- Roofs a banknote counter between its side plates, carries the display and receives the lowered handle.
- Datum: x from the middle, y rearward, z up from the table.
- Side plates: inner faces at x = ±94; 2.9 mm tapping screws arrive at (y, z) = (-20, 144) and (20, 146).
- Display face: passes y = -42.5, z = 146 and rises 29° to the rear; v runs up it from there.
- Board, 156 x 46 mm, centred at (x, v) = (0, 20.5); screws at x = -73, 1, 66 and v = 2.5, 38.5.
- On the board: an LCD of 60 x 32 mm at (-38, 20.5), 9.05 mm high; 3.5 mm buttons, 9.5 mm high, at x = 15.5, 33, 50.5 with v = 12.5, 28, and at (66.5, 22). A film with key caps 0.4 mm hollow covers them; the caps are 12 mm square, the one at (66.5, 22) 14 mm wide.
- Handle: bar at y = 39 to 53, underside at z = 146, 176 mm long; legs at x = ±81 to 88, with hooks at their feet that reach out past x = ±94. It is put in from above, hooks first, and lifts 43 mm. A fingertip must get under its front, which in the middle is scooped 3.5 mm deep, and 6.5 mm deep below a lip at z = 153 to 156.
- Rollers below reach z = 132; the highest is the rear one, 38 mm across, with its axis at y = 65, z = 113.

Window, key holes and six board bosses all stand square to the display, so the cover is moulded in ABS and drawn in that direction. Slides at the two ends form the screw holes and the notches for the handle's legs. Walls are 2.5 mm.

The bosses hold the board 9.15 mm under the face. The LCD then ends 0.1 mm below the film, and the buttons stand 0.35 mm proud, inside the hollow caps. Round each key the face is sunk 0.4 mm over a border of 1 mm, which gives the film room to bend.

The handle lies in a trough 16 mm wide for its 14 mm bar. In the middle a finger well, 28 mm wide at its floor, goes 5 mm deeper and runs under the bar's front edge. The lower rim passes over the rear roller, whose top is at z = 132, with 4.7 mm to spare.

The part in CadQuery (millimetres):

```python
"""Top cover."""

from math import copysign, cos, radians, tan
import cadquery as cq

SIDES = (-1, 1)


def seen(frame, y, z):
    """Where a point of a tilted frame lies in the side view."""
    return (frame * cq.Location((0, y, z))).toTuple()[0][1:]


WALL = 2.5
DRAFT = 1
PLAY = 0.2
PILOT = 2.3
PILOT_DEPTH = 9
INSIDE = 94
POD_TILT = 29
POD = cq.Location((0, -42.5, 146), (1, 0, 0), POD_TILT)  # face of the display pod
TROUGH_Z = 146
HANDLE_Y = 39
HANDLE_DEEP = 14
HANDLE_HALF = 88
HANDLE_LEG = 7
HANDLE_PLAY = 0.4
FINGER_WELL, WELL_HALF = [(9.75, 175), (31, 141, 3), (50, 141, 1), (50, 175)], 14
SKIRT = [(90, 110), (62, 157, 1.5)]
TOP = [(-70, 110), SKIRT[0], (90 - 28 * (TROUGH_Z - 110) / 47, TROUGH_Z), (38.5, TROUGH_Z, 1), (34, 152.5, 3), (12, 155.5, 100), (-22, 153.5, 70), (-70, 131)]
RIDGE = [(54.5, 110), *SKIRT, (54.5, 157, 1.5)]
POD_SIDE = [(-70, 110), (70, 110), (*seen(POD, 55, 0), 12), seen(POD, -30, 0)]
TOP_RIM = [(-75, 128), (95, 137)]
POD_HALF, POD_LEAN, POD_EDGE, RIDGE_HALF, LIP_Y, LIP_R, DIP_R, DIP = 90, 18, 4.5, 90, -58.5, 510, 85, 3
TOP_LUGS = [(-20, 144), (20, 146)]
KEY_RISE = 0.4
LCD_AT = (-38, 20.5)
LCD_SIZE = (60, 32)
KEY, START_W, KEY_R, KEY_HOLE = 12, 14, 1.5, 9
KEY_FREE = 1  # the film lies hollow so far round each key
KEYS = [*((15.5 + 17.5 * k, v) for v in (28, 12.5) for k in range(3)), (66.5, 22)]
KEY_WIDTHS = [*[KEY] * 6, START_W]
PANEL_DEPTH = 9.15
PANEL_SCREWS = [(x, v) for x in (-73, 1, 66) for v in (2.5, 38.5)]


def outline(corners):
    sketch = cq.Sketch().polygon([c[:2] for c in [*corners, corners[0]]])
    for c in corners:
        if len(c) > 2 and c[2]:
            sketch = sketch.reset().vertices(cq.selectors.NearestToPointSelector((c[0], c[1], 0))).fillet(c[2])
    return sketch.reset()


def shifted(corners, d):
    """The corners moved d to the left of their run: inward, on a closed outline."""
    spots, out = [cq.Vector(c[0], c[1], 0) for c in corners], []
    for k, (spot, c) in enumerate(zip(spots, corners)):
        a, b = (spot - spots[k - 1]).normalized(), (spots[(k + 1) % len(spots)] - spot).normalized()
        spot = spot + cq.Vector(-a.y - b.y, a.x + b.x, 0) * (d / (1 + a.dot(b)))
        out.append((spot.x, spot.y, max(c[2] - d * copysign(1, a.cross(b).z), 0.4) if len(c) > 2 and c[2] else 0))
    return out


def prism(corners, start, end, plane="YZ"):
    return cq.Workplane(plane).workplane(offset=start).placeSketch(outline(corners)).extrude(end - start)


def rounded(at, wide, high, r):
    return cq.Sketch().push([at]).rect(wide, high).reset().vertices().fillet(r).reset()


def post(d, start, end):
    """A round boss along z, d across at its end, with draft."""
    foot = d / 2 + abs(end - start) * tan(radians(DRAFT))
    return (
        cq.Workplane("XZ")
        .polyline([(0, start), (foot, start), (d / 2, end), (0, end)])
        .close()
        .revolve(360, (0, 0, 0), (0, 1, 0))
    )


def pilots(spots):
    """Holes for tapping screws in both ends of a cross member."""
    return [
        cq.Workplane("YZ", origin=(side * (INSIDE - PILOT_DEPTH), *at)).circle(PILOT / 2).extrude(side * (PILOT_DEPTH + 5))
        for side in SIDES
        for at in spots
    ]


def lug(height, reach=10.5):
    """A boss for a screw along x that hangs from a wall above it."""
    spread = (height + 2.9) * tan(radians(DRAFT))
    return (
        cq.Workplane("XY", origin=(0, 0, -2.9))
        .rect(2 * reach, 5.8)
        .workplane(offset=height + 2.9)
        .rect(2 * (reach + spread), 5.8 + 2 * spread)
        .loft(ruled=True)
        .faces("<Z")
        .edges("|X")
        .fillet(2.5)
    )


def hump(side_view, half, lean, t, edge):
    """A raised part of the top cover, whose ends lean in."""
    foot, head = (half - t / cos(radians(lean)) - (z - 153) * tan(radians(lean)) for z in (100, 180))
    body = prism(shifted(side_view, t), -120, 120).intersect(
        prism([(-foot, 100), (foot, 100), (head, 180), (-head, 180)], -100, 100, "XZ")
    )
    if edge > t:
        body = body.edges().filter(lambda e: abs(e.Center().x) > 70 and e.BoundingBox().zmax > 141).fillet(edge - t)
    return body


def top_body(t):
    """All that lies t or more under the skin of the top cover."""
    dip = cq.Workplane("XZ", origin=(0, 100, RIDGE[-1][1] - DIP + DIP_R)).circle(DIP_R + t).extrude(100)
    flare = [(WELL_HALF - 6, 131), (WELL_HALF + 24, 181), (-WELL_HALF - 24, 181), (6 - WELL_HALF, 131)]
    well = prism(shifted(FINGER_WELL, -t), -50, 50).intersect(prism(shifted(flare, -t), -100, 100, "XZ"))
    lip = (
        cq.Workplane("XY", origin=(0, LIP_Y + LIP_R, 100))
        .circle(LIP_R - t)
        .extrude(100)
        .intersect(cq.Workplane("XY", origin=(0, 0, 150)).box(2 * INSIDE, 200, 100))
    )
    return (
        hump(RIDGE, RIDGE_HALF, 8, t, 0)
        .cut(dip)
        .union(prism(shifted(TOP, t), -INSIDE, INSIDE))
        .union(hump(POD_SIDE, POD_HALF, POD_LEAN, t, POD_EDGE))
        .cut(well)
        .intersect(lip)
    )


def leg_notches():
    inner = HANDLE_HALF - HANDLE_LEG - HANDLE_PLAY
    notch = [(inner, 135), (100, 135), (100, TROUGH_Z + 3), (inner - 3, TROUGH_Z + 3), (inner - 3, TROUGH_Z + 1.3), (inner, TROUGH_Z - 1.2)]
    return [prism([(side * x, z) for x, z in notch], -HANDLE_Y - HANDLE_DEEP - HANDLE_PLAY, HANDLE_PLAY - HANDLE_Y, "XZ") for side in SIDES]


lugs = [
    lug(25).val().moved(cq.Location((side * INSIDE, *at), (1, 0, 0), POD_TILT))
    for side in SIDES
    for at in TOP_LUGS
]
bosses = [post(5.8, 0, -PANEL_DEPTH).val().moved(POD * cq.Location((*at, 0))) for at in PANEL_SCREWS]
hollow = top_body(WALL)
for boss in [*lugs, *bosses]:
    hollow = hollow.cut(boss)

pod_face = cq.Workplane(cq.Plane(POD))
lcd_window = pod_face.placeSketch(
    rounded(LCD_AT, LCD_SIZE[0] + 3 * PLAY, LCD_SIZE[1] + 3 * PLAY, 0.5)
).extrude(-WALL - 0.5)
key_holes = pod_face.pushPoints(KEYS).circle(KEY_HOLE / 2).extrude(-WALL - 0.5)
key_recesses = pod_face.placeSketch(
    *[rounded(at, wide + 2 * KEY_FREE, KEY + 2 * KEY_FREE, KEY_R + KEY_FREE) for at, wide in zip(KEYS, KEY_WIDTHS)]
).extrude(-KEY_RISE)
panel_pilots = (
    cq.Workplane(cq.Plane(POD))
    .workplane(offset=-PANEL_DEPTH)
    .pushPoints(PANEL_SCREWS)
    .circle(PILOT / 2)
    .extrude(PANEL_DEPTH - 2)
)

cover = (
    top_body(0)
    .cut(hollow)
    .cut(prism([*TOP_RIM, (95, 90), (-75, 90)], -100, 100))
    .cut(lcd_window)
    .cut(key_holes)
    .cut(key_recesses)
    .cut(panel_pilots)
)
for tool in [*pilots(TOP_LUGS), *leg_notches()]:
    cover = cover.cut(tool)

result = cover
```
